This is the drive wheel of a 3.6 kg floor robot, two to each robot and 1,000,000 a year. Take the open face of the ball bearing in its arm as datum. From there a shaft 9.8 mm in diameter, with two flats 7 apart, stands out 9.5 mm and takes a 2.9 mm screw in its end. Its sides and flats lean in by 1 degree, to 9.47 and 6.67 at the end. The bearing's inner ring ends at 12.9 diameter and its outer ring starts at 13.2. The bearing's boss is 23.4 across and reaches back 7 mm to the arm's wall, which extends 21 from the axle, and farther only along the arm. A rubber tyre, 61 inside, 68 outside and 20 wide, has its middle plane 3.7 mm beyond the datum, so it overlaps the boss. The wheel carries 17 N and up to 0.6 N m, among dust and hair.

Because the tyre overlaps the bearing's boss, the wheel is a dish: a 2.2 mm web on the far side, with the rim reaching back over the boss. This also makes a longer way in for hair, but doesn't shut it out. The rim ends 1.2 short of the arm's wall, which faces it only along the arm; elsewhere the dish's mouth is open, up to 7.6 wide.

It is moulded in PC-ABS, stiff enough for 17 N, and can lie in a second mould while the tyre is formed on it. The rim is about 2 thick and 61 across. A flange 63.6 across at its closed side keys the tyre. Eight ribs, 1.4 thick and 5.3 high, stiffen the web and stay clear of the boss.

The hub takes the shaft's flats over their full 9.5. At 0.6 N m each flat bears about 131 N on half its width, 33 mm². That is 4 MPa on average and 8 at the flat's edge, where PC-ABS yields at about 50. The hub ends in a step 12.6 across, which touches only the bearing's inner ring. A 3.2 hole takes the screw, whose head sits in a shallow recess.

The part in OpenSCAD (millimetres):

```openscad
// Wheel, about its axis. z = 0 is the arm's wall; the bearing's open face, the brief's datum, is at z = -7, and the shaft points toward -z.

$fn = 180;
eps = 0.01;

DRAFT = 1.0;
CLEAR_BIG = 3.2;  // for 2.9 thread-forming screws
WHEEL_X = 115.5;
WHEEL_W = 20;
RIM_D = 61;
ARM_X = 126.2;

WHEEL_SEAT = WHEEL_X - WHEEL_W / 2 + 4.2 - ARM_X;  // where the shaft's end meets the wheel

r = RIM_D / 2;
inner = WHEEL_X - WHEEL_W / 2 + 0.5 - ARM_X;
outer = WHEEL_X + WHEEL_W / 2 - 0.5 - ARM_X;

// A block from z = 0 up to h; its sides lean in by DRAFT on the way.
module drafted_block(x0, x1, width, h) {
    length = x1 - x0;
    lean = 2 * h * tan(DRAFT);
    translate([(x0 + x1) / 2, 0, 0])
        linear_extrude(h, scale = [(length - lean) / length, (width - lean) / width])
            square([length, width], center = true);
}

// The shaft's end with its two flats, full size at z = top and narrowing by DRAFT down to z = bottom.
module two_flats(grow, top, bottom) {
    radius = (9.8 + grow) / 2;
    flat = 3.5 + grow / 2;
    lean = (top - bottom) * tan(DRAFT);
    over = eps * tan(DRAFT);
    intersection() {
        translate([0, 0, bottom])
            cylinder(h = top - bottom + eps, r1 = radius - lean, r2 = radius + over);
        rotate([90, 0, 90])
            linear_extrude(12, center = true)
                polygon([
                    [-flat + lean, bottom], [flat - lean, bottom],
                    [flat + over, top + eps], [-flat - over, top + eps]
                ]);
    }
}

module body() {
    rotate_extrude()
        polygon([
            [0, WHEEL_SEAT - 2.2], [4, WHEEL_SEAT - 2.2], [5, inner],
            [r + 1.3, inner], [r + 1.3, inner + 1.2], [r + 0.1, inner + 1.2],
            [r - 0.1, outer], [r - 1.9, outer], [r - 2.2, inner + 2.2],
            [7.2, inner + 2.2], [7, -8], [6.3, -8], [6.3, -7], [0, -7]
        ]);
}

module wheel() {
    difference() {
        union() {
            body();
            for (angle = [0 : 45 : 315])
                rotate([0, 0, angle])
                    translate([0, 0, inner + 2.2 - eps])
                        drafted_block(6.5, r - 1.5, 1.4, 5.3 + eps);
        }
        two_flats(0.14, -7, WHEEL_SEAT);
        translate([0, 0, -30])
            cylinder(h = 30, d = CLEAR_BIG);
    }
}

wheel();
```
